This body insulates and holds a live 52 kV conductor where it passes through the earthed cover of an outdoor, oil-filled transformer. Heights are from the cover's top face.

- Cover: 135 mm hole, 5 mm gasket; six M12 studs on 200 mm, tips at +70.
- Clamp: ring 181 mm inside, passed on from below; pieces need 12 mm of flat ledge and press with 62 kN. It takes 25 mm of stud.
- Oil end at -175.
- Conductor from below: M30 head; 56 mm stop ring with a 9 mm wide nose reaching 25 mm off axis. Ring and cap grip 40 to 50 mm plus gaskets with 12 kN; it must not turn.
- Cap seals on a 72 to 90 mm ring.
- Side load: 1,000 N, 150 mm above the top.
- Surface path in air: at least 1,040 mm.
- Room: 570 mm high, 280 mm across.
- Oil at 105 °C, air at -40 °C.
- 3,000 a year.

Weather, hot oil and a long surface path call for glazed porcelain, turned from an extruded clay tube and fired. Fired sizes stray by 4% plus 1.5 mm, or above 300 mm by 2.5% plus 6 mm, so the fits are wide: a 125 mm tail for the 135 mm hole, a 62 mm bore for the 56 mm ring. The 175 mm collar has less room: it can fire to 183.5 mm, so each one must be gauged to 180 mm at most to pass the clamp's 181 mm ring.

Six 250 mm sheds at 70 mm pitch give 1,080 mm of surface path, counted from the top of the earthing band. The model leaves out this conductive coat, but the body needs it against discharges at the cover: unbroken from 94 mm above the cover's top face, round collar, seat and relief, to 5 mm below that face. The sheds' undersides rise toward the core, so water drips from the rims.

The 175 mm collar offers 16.5 mm of flat ledge above and a seat from 138 to 170 mm below, with a relief where the grinding wheel runs out. Just above it the 127 mm core sees 626 Nm, or 3.3 MPa.

Inside, the bore ends at a shoulder 45 mm below the top. The stop ring pulls against it, and a 12 mm slot beside the 34 mm throat holds the nose. The slot's rounded mouth leaves the cap an unbroken seat from 65 to 97 mm.

The model, in build123d:

```python
"""Shell, foot down; heights run from the foot, 175 mm below the cover's top face."""

from math import radians, tan
from build123d import *

HEIGHT, CORE_D = 690, 127
EDGE_R = 2.5  # keeps glaze on the edges
NECK_D, NECK_CHAMFER, NECK_ROOT_R = 100, 1.5, 6
SHEDS, SHED_D, SHED_PITCH = 6, 250, 70
SHED_Z = 284  # drip edge of the lowest shed
RIM_H, RIM_R, DRIP_R = 12, 8, 4
TOP_SLOPE, ROOT_R = 19, 15
UNDER_SLOPE, UNDER_R = 13, 8
COLLAR_D, COLLAR_H, COLLAR_ROOT_R = 175, 34, 5
SEAT_INNER_D, RELIEF_H = 138, 6  # ground seat and the wheel's run-out, deep enough for a regrind
TAIL_L, TAIL_D, FOOT_D = 180, 126, 105
GROOVES, GROOVE_Z, GROOVE_PITCH = 8, 13, 18
GROOVE_R, GROOVE_DEPTH, CREST_R = 5, 3, 5
BORE_D, SHOULDER_R = 62, 3  # the ring bears under the shoulder on a fibre gasket
THROAT_D, THROAT_L = 34, 45
KEY_W, KEY_DEPTH, KEY_R = 12, 13, 3  # slot that keeps the conductor from turning and lets air past the stop ring


def outline(*corners):
    """A face from corners (radius, height, fillet)."""
    with BuildSketch() as sketch:
        with BuildLine():
            FilletPolyline([c[:2] for c in corners], radius=[c[2] for c in corners], close=True)
        make_face()
    return sketch.sketch


def tail_radius(z):
    return (FOOT_D + (TAIL_D - FOOT_D) * z / (TAIL_L + RELIEF_H)) / 2


def shed_section(root_d, root_r):
    """One shed with its drip edge at height 0; its top runs in to root_d."""
    rim, core, root = SHED_D / 2, CORE_D / 2, root_d / 2
    under = (rim - core) * tan(radians(UNDER_SLOPE))
    top = RIM_H + (rim - root) * tan(radians(TOP_SLOPE))
    return outline((0, 0, 0), (core, 0, 0), (core, under, UNDER_R), (rim, 0, DRIP_R), (rim, RIM_H, RIM_R),
                   (root, top, root_r), (root, top + root_r, 0), (0, top + root_r, 0))


collar_top, crown_z, shoulder = TAIL_L + COLLAR_H, SHED_Z + (SHEDS - 1) * SHED_PITCH, HEIGHT - THROAT_L
with BuildPart() as shell:
    with BuildSketch(Plane.XZ) as section:
        # Tail, collar, core and neck
        add(outline((0, 0, 0), (FOOT_D / 2, 0, EDGE_R), (TAIL_D / 2, TAIL_L + RELIEF_H, EDGE_R), (SEAT_INNER_D / 2, TAIL_L, 0),
                    (COLLAR_D / 2, TAIL_L, EDGE_R), (COLLAR_D / 2, collar_top, EDGE_R), (CORE_D / 2, collar_top, COLLAR_ROOT_R),
                    (CORE_D / 2, crown_z, 0), (NECK_D / 2, crown_z, 0), (NECK_D / 2, HEIGHT, 0), (0, HEIGHT, 0)))
        chamfer(section.vertices().group_by(Axis.Y)[-1].sort_by(Axis.X)[-1], NECK_CHAMFER)

        # Ring grooves of the tail
        heights = [GROOVE_Z + k * GROOVE_PITCH for k in range(GROOVES)]
        with Locations([(tail_radius(z) + GROOVE_R - GROOVE_DEPTH, z) for z in heights]):
            Circle(GROOVE_R, mode=Mode.SUBTRACT)
        fillet(section.vertices().filter_by_position(Axis.Y, heights[0] - GROOVE_R, heights[-1] + GROOVE_R), CREST_R)

        # Sheds; the top one runs in to the neck
        with Locations([(0, SHED_Z + k * SHED_PITCH) for k in range(SHEDS - 1)]):
            add(shed_section(CORE_D, ROOT_R))
        with Locations((0, crown_z)):
            add(shed_section(NECK_D, NECK_ROOT_R))

        # Bore and shoulder
        add(outline((0, 0, 0), (BORE_D / 2 + EDGE_R, 0, 0), (BORE_D / 2, EDGE_R, 0), (BORE_D / 2, shoulder, SHOULDER_R),
                    (0, shoulder, 0)), mode=Mode.SUBTRACT)
    revolve(axis=Axis.Z)

    # Throat and key slot, rounded along their length and at both mouths
    with BuildSketch(Plane.XY.offset(shoulder - SHOULDER_R)) as throat:
        Circle(THROAT_D / 2)
        with Locations((-THROAT_D / 2, 0)):
            RectangleRounded(2 * KEY_DEPTH, KEY_W, KEY_R)
        fillet(throat.vertices().filter_by_position(Axis.X, -THROAT_D / 2, 0), KEY_R)
    extrude(amount=2 * THROAT_L, mode=Mode.SUBTRACT)
    fillet([edge for edge in shell.edges(Select.NEW) if edge.bounding_box().size.Z < SHOULDER_R], EDGE_R)

result = shell.part
```
